On a robot's upper arm, this part holds the gripper's connections, and 1,000 are needed a year. Its datum is the lower of two M6 screws, the other being 80 mm above it, both on 16 mm round spacers that hold the part 25 mm off the casting for the leads behind; two connectors, each needing a 48 by 35 mm window and four M4 threads at 70 by 32 mm with the long side level, are centred 101 mm back and 121 mm up, and 115 mm back and 43 mm up, a lamp with an M20 thread 39 mm back and 49 mm up, and an M20 air fitting 35 mm back and 13 mm down. A hand may push on a plug with 100 N, and oil mist is in the air.

Everything mounts through one plane, so a flat plate of 4 mm S235 is enough, laser cut, tapped, tumbled and painted. It measures 168 by 188 mm, with the upper front corner cut off.

The plate hangs from two screws near one edge, so I check it as a cantilever. A push of 100 N at the far connector acts 107 mm from the spacers' edge. Over a section 152 mm high that gives 10.7 N m / 405 mm³ = 26 MPa, and more close to the spacers, which S235 bears easily.

The thickness also serves the threads. M4 cut straight into 4 mm has more than five turns, so the connectors need no nuts behind, where the leads leave little room for fingers. The lamp and the fitting have their own nuts and get plain 20.5 mm holes. The screw holes are 6.6 mm.

The model, in OpenSCAD:

```openscad
// Service plate. x runs forward, y down, and z outward from the spacers' ends; the lower screw is at x = 185, y = -205.

$fn = 96;
eps = 0.01;

SHEET = 4;
CONNECTOR_WIDTH = 43;
CONNECTOR_LENGTH = 80;
CONNECTOR_ACROSS = 32;
CONNECTOR_ALONG = 70;
CONNECTOR_THREAD = 4;
FITTING_THREAD = 20;
SERVICE_OUTLINE = [[188, -176, 6], [32, -176, 6], [32, -352, 6], [130, -352, 6], [188, -306, 6]];
SERVICE_HOLES = [[185, -205], [185, -285]];
USER_CONNECTORS = [[84, -326], [70, -248]];
LAMP = [146, -254];
AIR_OUTLET = [150, -192];

module outline(circles) {
    hull()
        for (c = circles)
            translate([c[0], c[1]]) circle(r = c[2]);
}

module oblong(width, length, radius) {
    offset(r = radius)
        square([width - 2 * radius, length - 2 * radius], center = true);
}

module connector_holes() {
    for (i = [-1, 1], j = [-1, 1])
        translate([i * CONNECTOR_ACROSS / 2, j * CONNECTOR_ALONG / 2])
            circle(d = CONNECTOR_THREAD);
}

module connector_window() {
    oblong(CONNECTOR_WIDTH - 8, CONNECTOR_LENGTH - 32, 3);
}

module plate() {
    difference() {
        linear_extrude(SHEET) outline(SERVICE_OUTLINE);

        translate([0, 0, -eps]) linear_extrude(SHEET + 2 * eps) {
            for (place = SERVICE_HOLES)
                translate(place) circle(r = 3.3);

            for (place = USER_CONNECTORS)
                translate(place) rotate(90) {
                    connector_window();
                    connector_holes();
                }

            for (place = [LAMP, AIR_OUTLET])
                translate(place) circle(r = FITTING_THREAD / 2 + 0.25);
        }
    }
}

plate();
```
